The stator core of a small outer-rotor motor is a 10 mm stack of identical sheets. Design the sheet. All positions are from the motor's axis.

- Bore: 60 mm, for the machine's spigot.
- A half-round key, 1 mm in diameter and centred on the bore's edge, aligns the sheets.
- Flat magnet faces pass at 41.0 mm radius; the gap to the teeth is 0.5 mm.
- 36 equal teeth, one centred on the key. Each takes a coil of 0.63 mm wire that needs 7.7 mm of radial length.
- An insulating coat of 0.2 mm covers the slots. At least 1.5 mm must stay open between coated tooth tips for winding.
- Each tooth carries 35 µWb, alternating at 1,050 Hz under the rated torque and at up to 1,155 Hz running light. Iron loss of the stack: 10 W at most.
- The loose stack bears 80 N across its diameter without set.
- 5,000 stacks a year.

At 1,050 Hz, eddy loss decides the thickness. It grows with thickness squared, so the sheet is 0.2 mm electrical steel, 50 to a stack. I estimate 8 W at 1,050 Hz. Running light, at 1,155 Hz, it is 8 × 1.1² = 9.7 W if all of it grows with frequency squared: within the 10 W, but barely. Both are to be tested. A quarter of a million sheets a year justify a progressive die.

The gap puts the tips on 81 mm. Necks are 2.2 mm wide, which gives 35 µWb / 22 mm² = 1.6 T. Slots start at 63 mm and the heads' undersides lie at 39.6 mm radius: 8.1 mm of neck, or 7.7 mm inside the coat.

Heads are 4.8 mm wide and 0.9 mm thick. They gather flux and hold the coil in, and leave 1.75 mm between coated neighbours.

The yoke is 1.5 mm deep. Under 80 N it sees 0.318 × 80 × 30.75 / 3.75 = 209 MPa, below the steel's yield of some 400 MPa. The key notch cuts 0.5 mm into it, under a tooth, where the neck backs it up. Slot corners have 0.4 mm radii and the heads' lower corners 0.2 mm.

The model, in CadQuery:

```python
"""Lamination."""

import math
import cadquery as cq

STATOR_D = 81
BORE_D = 60  # H7, honed in the bonded and coated stack; on the host's spigot, 60 f7, it leaves 0.03 to 0.09 for retaining compound
ROOT_D = 63
TEETH = 36
NECK_W = 2.2
HEAD_W = 4.8
HEAD_T = 0.9
HEAD_AT = STATOR_D / 2 - HEAD_T
SLOT_R = 0.4  # inside corners of a slot
HEAD_R = 0.2  # corners under a head
NOTCH_W = 1  # clocks the sheets in the stack, the stack in the winder and the stator in the host
SHEET_T = 0.2  # thin, for a field of over 1 kHz; with its bonding varnish


def from_axis(point):
    return math.hypot(point.x, point.y)


def under_head(y):
    """Picks the upright edges under a head, at y to both sides of the tooth."""
    corner = math.hypot(HEAD_AT, y)
    return lambda edge: math.isclose(from_axis(edge.Center()), corner, abs_tol=1e-4)


def make_tooth():
    """Neck and head, rooted in the yoke."""
    neck, head = NECK_W / 2, HEAD_W / 2
    tip = math.sqrt((STATOR_D / 2) ** 2 - head**2)
    return (
        cq.Workplane("XY")
        .moveTo(BORE_D / 2, -neck)
        .lineTo(HEAD_AT, -neck)
        .lineTo(HEAD_AT, -head)
        .lineTo(tip, -head)
        .threePointArc((STATOR_D / 2, 0), (tip, head))
        .lineTo(HEAD_AT, head)
        .lineTo(HEAD_AT, neck)
        .lineTo(BORE_D / 2, neck)
        .close()
        .extrude(SHEET_T)
        .edges("|Z")
        .filter(under_head(neck))
        .fillet(SLOT_R)
        .edges("|Z")
        .filter(under_head(head))
        .fillet(HEAD_R)
    )


tooth = make_tooth().val()
teeth = cq.Workplane("XY").polarArray(0, 0, 360, TEETH).eachpoint(lambda loc: tooth.moved(loc))

lamination = (
    cq.Workplane("XY")
    .circle(ROOT_D / 2)
    .extrude(SHEET_T)
    .union(teeth)
    .edges("|Z")
    .filter(lambda edge: math.isclose(from_axis(edge.Center()), ROOT_D / 2, abs_tol=1e-4))
    .fillet(SLOT_R)
)

bore = (
    cq.Workplane("XY")
    .circle(BORE_D / 2)
    .extrude(SHEET_T)
    .union(cq.Workplane("XY").center(BORE_D / 2, 0).circle(NOTCH_W / 2).extrude(SHEET_T))
)

result = lamination.cut(bore)
```
